- Foot of a bench-top pressure dryer that weighs about 15 kg complete. It keeps the dryer upright and in place.
- Datum: the bench surface, on the axis of the dryer's single pillar. The weight is roughly centred on this axis.
- The pillar's round foot, 22.5 mm across, bears at 24 mm height. Its M16×1.5 stud reaches 22 mm further down.
- Opening the door puts up to 15 N·m on the dryer about a horizontal axis. The user can steady it with a second hand.
- A safety release pushes sideways with about 50 N, 38.5 mm above the bench.
- Room on the bench: 230×230 mm. A valve knob lies 42 mm behind the axis, from 19.5 to 59.5 mm left; its underside is 37.6 mm up, and fingers must reach it.
- Spilt water and solvents, 5 to 40 °C.
- 120 a year, without steel moulds or press tools.

Weight set low and spread wide is what keeps this dryer standing. Cast iron gives it cheaply: 378 cm³ × 7.2 g/cm³ = 2.7 kg. Sand casting needs only a simple pattern; the faces are then turned and the centre tapped.

At 170 mm across, less the edge chamfer, the foot starts to lift at 147 N × 0.0845 m = 12.4 N·m. Holding 15 N·m alone would take about 204 mm. I keep the smaller foot and rely on the user's second hand. The 50 N release needs friction of 50/147 = 0.34, which must be tested on a wet bench.

The underside is hollowed by 1 mm inside a 140 mm circle, so the base stands on its rim and does not rock on a high spot. The M16 thread runs right through, and the stud ends 2 mm above the bench.

From a 73 mm flat the top slopes down to a 10 mm rim. The slope draws easily from the sand and leaves about 16 mm under the knob.

The part in FreeCAD (millimetres):

```python
"""Base."""

import FreeCAD as App
import Part
from FreeCAD import Vector

M16_D = 16  # M16x1.5
EDGE = 0.5
BASE_D, BASE_RIM, BASE_TOP_D, BASE_H = 170, 10, 73, 24
HOLLOW_D, HOLLOW_DEPTH = 140, 1  # the base stands on its rim

edge = Part.makeCone(BASE_D / 2 - EDGE, BASE_D / 2, EDGE)
rim = Part.makeCylinder(BASE_D / 2, BASE_RIM - EDGE, Vector(0, 0, EDGE))
slope = Part.makeCone(BASE_D / 2, BASE_TOP_D / 2, BASE_H - BASE_RIM, Vector(0, 0, BASE_RIM))
base = edge.multiFuse([rim, slope]).removeSplitter()

hollow = Part.makeCone(HOLLOW_D / 2 + HOLLOW_DEPTH, HOLLOW_D / 2, HOLLOW_DEPTH)
base = base.cut(hollow)

hole = Part.makeCylinder(M16_D / 2, BASE_H + 2, Vector(0, 0, -1))
base = base.cut(hole)

result = base
Part.show(result)
```
